- Thirteen round film frames slide into a rack and must end at the same depth, centred. One stop on each wall does this.
- Datum: y from the rack's closed end, z from its base, x inward from the wall's face.
- Seated frames: rim radius 148 mm, centre at y 141, x 132. The lowest underside is at z 13, the highest top face at z 166.6.
- The wall has two M3 screws at y 58.96, z 34.05 and 161.05, standing out 4.5 mm.
- A cover lies at z 182; a cross bar reaches up to z 10.5.
- Load: 27 N from all frames, shared by two stops, if the rack tips onto its closed end.
- The rims must not be nicked. Washed in water.
- Make 2,000 a year.

A straight upright bar meets all 13 rims at the same depth, so no slot needs a stop of its own. I use 15 × 5 mm 6063-T6 bar with R2 corners, sawn to 169.5 mm, drilled, tapped, deburred and anodised. It runs from z 11.5, 1 mm above the cross bar, to z 181, just under the cover. If it began at z 13, level with the lowest frame's underside, that rim would bear at the very end of the bar, where the sawn edge could nick it. So it runs 1.5 mm past that frame, and no rim meets an end.

Seen from above, the rim touches a rounded corner, not an edge. That corner's centre is 76.5 mm before the frame's centre and 129 mm to its side: √(76.5² + 129²) = 150 mm, which is the rim's 148 plus the corner's 2. The frame therefore seats exactly at y 141.

Contact is slanted, so the two stops also centre the frame. Each takes about 27 / 2 / 0.51 = 26 N, mostly pressing it against the wall. The 5 mm thickness is threaded right through and gives the M3 screws 4.5 mm of engagement.

CAD program (OpenSCAD, mm):

```openscad
// Frame stop. z = 0 is the lowest frame's underside, z 13 in the rack;
// x and y count from the middle of its section.

$fn = 96;
eps = 0.01;

SLOTS = 13;
PITCH = 12.7;
FIRST_FLOOR = 13;
GROOVE_H = 4;
GROOVE_Z = [for (i = [0 : SLOTS - 1]) FIRST_FLOOR + GROOVE_H / 2 + i * PITCH];
RIB_Z = [for (z = GROOVE_Z) z + PITCH / 2];
STOP_W = 15;
STOP_T = 5;
STOP_R = 2;
STOP_L = 169.5;
STOP_BELOW = 1.5;  // runs past the lowest frame, to keep its rim off the sawn edge
STOP_SCREW_Z = [RIB_Z[1], RIB_Z[11]];

// A hole along x, through the thickness of the stop.
module bore(z, d) {
    translate([0, 0, z])
        rotate([0, 90, 0])
            cylinder(d = d, h = STOP_T + 2 * eps, center = true);
}

module stop() {
    difference() {
        translate([0, 0, -STOP_BELOW])
            linear_extrude(STOP_L)
                offset(r = STOP_R)
                    square([STOP_T - 2 * STOP_R, STOP_W - 2 * STOP_R], center = true);
        for (z = STOP_SCREW_Z)
            bore(z - FIRST_FLOOR, 3);
    }
}

stop();
```
